Each end of a wound stator core needs a cap that keeps the copper off the steel and the turns in place. Two per motor, 100,000 a year.

Heights are from the core's end face, radii from the axis. The core has twelve teeth 4 mm wide; the straight part of each runs from 16.2 to 23.6 mm, where the slots end in flats. Its bore is 30 mm. Paper slot liners stand out 1 mm. The turns pile up to 3.6 mm high over each tooth and push inward and outward as they are wound.

At one end a flat ring board rests on the cap, with three 1.5 mm holes evenly spaced at radius 24.6, each in line with a tooth. At the other end a bearing boss of 40.6 mm diameter leaves 5.2 mm of height; outside it there is 7.5 mm. The surrounding frame's bore is 52 mm at the boss end and 53 mm at the board's end.

The copper reaches about 130 °C at 118 V. Resin is poured round everything later.

Flame-rated PBT with 30% glass stands the copper's heat and moulds well in thin walls. One shape serves both ends.

A 1 mm bar lies over each tooth, level with the paper liners. At its inner end a post 6 mm wide and 1.1 mm thick holds the turns. It is wider than the tooth, so the coil cannot slip into the bore. A ring wall round the outside, flat behind each tooth, holds them there.

Bar plus coil makes 4.6 mm, so the cap is 4.7 mm high. The board then lies clear of the copper, and the boss at the other end has 0.5 mm to spare. Three 1.4 mm pegs locate the board; at the boss end they stand outside it, within the 7.5 mm.

The mould parts at the core's face, and posts and walls have draft. The rim is 51.4 mm across, with a flat 0.6 mm deep for the gate, so that its stub clears the 52 mm bore.

The part in CadQuery (millimetres):

```python
"""Insulator."""

import math
import cadquery as cq

draft = 1
teeth = 12
tooth_w = 4
slot_start = 16.2
slot_end = 23.6
insulator_d, insulator_t, insulator_h, post_t, post_w = 51.4, 1, 4.7, 1.1, 6
gate_flat_r = insulator_d / 2 - 0.6  # the gate lies on a flat of the rim, so that its vestige clears the frame's bore
peg_r = 24.6
peg_d = 1.4
peg_h = 1.5
pegs = 3


def lean(depth):
    return depth * math.tan(math.radians(draft))


def opening_corners(reach):
    """Corners of the opening, with a flat at this reach behind each tooth."""
    corner_r = reach / math.cos(math.pi / teeth)
    angles = [(2 * i + 1) * math.pi / teeth for i in range(teeth)]
    return [(corner_r * math.cos(a), corner_r * math.sin(a)) for a in angles]


def make_insulator():
    """End cap of the core: a bar over each tooth, a post at its tip and a wall round the outside keep the turns in place."""
    rise = insulator_h - insulator_t
    rim = (
        cq.Workplane("XZ")
        .polyline([
            (0, 0),
            (insulator_d / 2, 0),
            (insulator_d / 2, insulator_t),
            (insulator_d / 2 - lean(rise), insulator_h),
            (0, insulator_h),
        ])
        .close()
        .revolve(360, (0, 0), (0, 1))
    )
    opening = cq.Workplane("XY").polyline(opening_corners(slot_end)).close().extrude(insulator_t)
    flared_opening = (
        cq.Workplane("XY", origin=(0, 0, insulator_t))
        .polyline(opening_corners(slot_end))
        .close()
        .workplane(offset=rise)
        .polyline(opening_corners(slot_end + lean(rise)))
        .close()
        .loft()
    )
    gate_flat = (
        cq.Workplane(cq.Plane(origin=(0, -gate_flat_r, 0), xDir=(1, 0, 0), normal=(0, -1, lean(1))))
        .rect(insulator_d, insulator_d)
        .extrude(5)
    )
    bars = (
        cq.Workplane("XY")
        .polarArray((slot_start + slot_end) / 2, 0, 360, teeth)
        .rect(slot_end - slot_start, tooth_w)
        .extrude(insulator_t)
    )
    post_feet = (
        cq.Workplane("XY")
        .polarArray(slot_start - post_t / 2, 0, 360, teeth)
        .rect(post_t, post_w)
        .extrude(insulator_t)
    )
    posts = (
        cq.Workplane("XY", origin=(0, 0, insulator_t))
        .polarArray(slot_start - post_t / 2, 0, 360, teeth)
        .rect(post_t, post_w)
        .extrude(rise, taper=draft)
    )
    rim_pegs = (
        cq.Workplane("XY", origin=(0, 0, insulator_h))
        .polarArray(peg_r, 0, 360, pegs)
        .circle(peg_d / 2)
        .extrude(peg_h, taper=2)
    )
    return (
        rim.cut(opening)
        .cut(flared_opening)
        .cut(gate_flat)
        .union(bars)
        .union(post_feet)
        .union(posts)
        .union(rim_pegs)
    )


result = make_insulator()
```
